At the end of each arm of a quadcopter, one part joins the rotor motor to the arm's tube; 600 are needed a year. Measure x outward from the rotor's axis and z up from the tube's axis. The tube is thin-walled carbon, 30 mm outside and 27 inside, ends at x = -46 and has a 3.1 mm hole in its underside at x = -64, which must keep the rotor upright. The motor stands at z = 20 on a 72 mm round foot, with a 22 mm pilot and four M4 screws on a 32 mm circle, at 45° to the x axis. Its three 3 mm leads come down at x = -27. A 72 mm pod with the motor's controller hangs below, on four M3 screws on a 59 mm circle, each 52° from the x axis. The controller's supply and signal leads come through the tube. The motor pulls up with 90 N and twists with 2.5 N m. It works in rain, and the tube must come off for repair.

Thin carbon tube doesn't like point loads, so the mount grips it all round over 32 mm. A 1.5 mm slit on one side is closed by two M3 screws. A third screw enters the hole in the tube's underside and sets the rotor upright; the clamp carries the load. The tube stops against a shoulder with a 24 mm passage for the leads.

I mill the part from 6061-T6, as clamp and motor seat must be true to each other. The seat is a 72 mm disc, 5 mm thick. Where it meets the clamp it is 37 mm wide: 90 × 43 = 3.9 N m on 154 mm³ makes 25 MPa.

Weight at the arm's end costs most, so three pockets under the disc leave a 1.8 mm skin between the screw places, and windows are milled into the clamp's flanks. The leads pass a 16 × 7 mm slot, shaped for one sealing grommet.

The model, in CadQuery:

```python
"""Motor mount."""

import math
import cadquery as cq

SIDES = (1, -1)
CLEAR = {2: 2.4, 2.5: 2.9, 3: 3.4, 4: 4.5}
TUBE_D = 30
POD_D, DECK_Z, DECK_T, DECK_W = 72, 20, 5, 37
CLAMP_END, CLAMP_STEP, CLAMP_FACE, TUBE_END = -78, -50, -43, -46
CLAMP_SECTION = [(24, -10), (24, 10), (11, 18.5)]  # y, z; mirrored
CLAMP_SIDE_R, CLAMP_TOP_R = 3, 12
CLAMP_WAY, SLIT_W = 24, 1.5
PINCH_X, PINCH_Y, PINCH_SEAT, PINCH_BORE = (-74, -54), 19.5, 8, 6
CLAMP_WINDOWS, CLAMP_WINDOW = (-67.5, -60.5), (5, 15, 6.5)
CLOCK_X = -64  # the screw under the clamp
MOTOR_PCD = 32
MOTOR_PILOT = 22
POD_PCD, POD_SCREW_ANGLES = 59, (52, 128, 232, 308)
DECK_POCKET, DECK_SKIN = (15, 33.5, 56), 1.8  # radii and degrees
PHASE_X = -27
PHASE_SLOT = (7, 16)


def both_sides(half):
    """An outline from its +x half."""
    return [*half, *((-x, y) for x, y in reversed(half))]


def ring(pcd, angles):
    return [(pcd / 2 * math.cos(math.radians(a)), pcd / 2 * math.sin(math.radians(a))) for a in angles]


def sector(inner, outer, degrees, r, z, height):
    """A window between two radii, about the +x axis."""
    ends = (-degrees / 2, degrees / 2)
    inner_low, inner_high = ring(2 * inner, ends)
    outer_low, outer_high = ring(2 * outer, ends)
    return (
        cq.Workplane("XY")
        .workplane(offset=z)
        .moveTo(*inner_low)
        .lineTo(*outer_low)
        .threePointArc((outer, 0), outer_high)
        .lineTo(*inner_high)
        .threePointArc((inner, 0), inner_low)
        .close()
        .extrude(height)
        .edges("|Z")
        .fillet(r)
    )


CLAMP_POINTS = both_sides([(CLAMP_SECTION[2][0], -CLAMP_SECTION[2][1]), *CLAMP_SECTION])
STEP_POINTS = both_sides([*CLAMP_POINTS[:3], (DECK_W / 2, DECK_Z)])

deck = (
    cq.Workplane("XY")
    .workplane(offset=DECK_Z - DECK_T)
    .circle(POD_D / 2)
    .extrude(DECK_T)
    .union(
        cq.Workplane("XY")
        .workplane(offset=DECK_Z - DECK_T)
        .center(CLAMP_FACE / 2, 0)
        .rect(-CLAMP_FACE, DECK_W)
        .extrude(DECK_T)
    )
    .edges("|Z")
    .edges(cq.selectors.BoxSelector((CLAMP_FACE + 1, -DECK_W, 0), (-1, DECK_W, DECK_Z)))
    .fillet(6.5)
)

step = (
    cq.Workplane("YZ")
    .workplane(offset=CLAMP_STEP)
    .polyline(STEP_POINTS)
    .close()
    .extrude(CLAMP_FACE - CLAMP_STEP)
    .edges("|X")
    .edges(">Y or <Y")
    .fillet(CLAMP_SIDE_R)
    .edges("|X")
    .edges("<Z")
    .fillet(CLAMP_TOP_R)
)

clamp = (
    cq.Workplane("YZ")
    .workplane(offset=CLAMP_END)
    .polyline(CLAMP_POINTS)
    .close()
    .extrude(CLAMP_STEP - CLAMP_END)
    .edges("|X")
    .edges(">Y or <Y")
    .fillet(CLAMP_SIDE_R)
    .edges("|X")
    .edges(">Z or <Z")
    .fillet(CLAMP_TOP_R)
)

mount = deck.union(step).union(clamp)

mount = (
    mount.faces("<X")
    .workplane(origin=(CLAMP_END, 0, 0))
    .cskHole(TUBE_D, TUBE_D + 1.2, 90, TUBE_END - CLAMP_END)
    .faces("<X")
    .workplane(origin=(CLAMP_END, 0, 0))
    .hole(CLAMP_WAY, CLAMP_FACE - CLAMP_END)
)

# the slit that the pinch screws close
mount = mount.cut(
    cq.Workplane("XY")
    .box(CLAMP_FACE - CLAMP_END, POD_D, SLIT_W, centered=(False, False, True))
    .translate((CLAMP_END, 0, 0))
)

pinch = [(x, PINCH_Y) for x in PINCH_X]
mount = (
    mount.cut(cq.Workplane("XY").pushPoints(pinch).circle(3 / 2).extrude(-DECK_Z))
    .cut(cq.Workplane("XY").pushPoints(pinch).circle(CLEAR[3] / 2).extrude(DECK_Z))
    .cut(
        cq.Workplane("XY")
        .workplane(offset=PINCH_SEAT)
        .pushPoints(pinch)
        .circle(PINCH_BORE / 2)
        .extrude(DECK_Z)
    )
)

# the same bores lighten the other side
mount = mount.cut(
    cq.Workplane("XY")
    .pushPoints([(x, -PINCH_Y) for x in PINCH_X])
    .circle(PINCH_BORE / 2)
    .extrude(2 * DECK_Z, both=True)
)

mount = mount.cut(cq.Workplane("XY").center(CLOCK_X, 0).circle(3 / 2).extrude(-DECK_Z))

for side in SIDES:
    mount = mount.cut(
        cq.Workplane("XZ")
        .workplane(offset=side * CLAMP_SECTION[0][0])
        .pushPoints([(x, 0) for x in CLAMP_WINDOWS])
        .rect(*CLAMP_WINDOW[:2])
        .extrude(-side * CLAMP_WINDOW[2])
        .edges("|Y")
        .fillet(1.6)
    )

mount = mount.cut(
    cq.Workplane("XY")
    .workplane(offset=DECK_Z)
    .circle(MOTOR_PILOT / 2)
    .polarArray(MOTOR_PCD / 2, 45, 360, 4)
    .circle(CLEAR[4] / 2)
    .pushPoints(ring(POD_PCD, POD_SCREW_ANGLES))
    .circle(3 / 2)
    .pushPoints([(PHASE_X, 0)])
    .slot2D(PHASE_SLOT[1], PHASE_SLOT[0], 90)
    .extrude(-DECK_T)
)

pocket = sector(*DECK_POCKET, 4.2, DECK_Z - DECK_T, DECK_T - DECK_SKIN)
for angle in (-90, 0, 90):
    mount = mount.cut(pocket.rotate((0, 0, 0), (0, 0, 1), angle))

result = mount
```
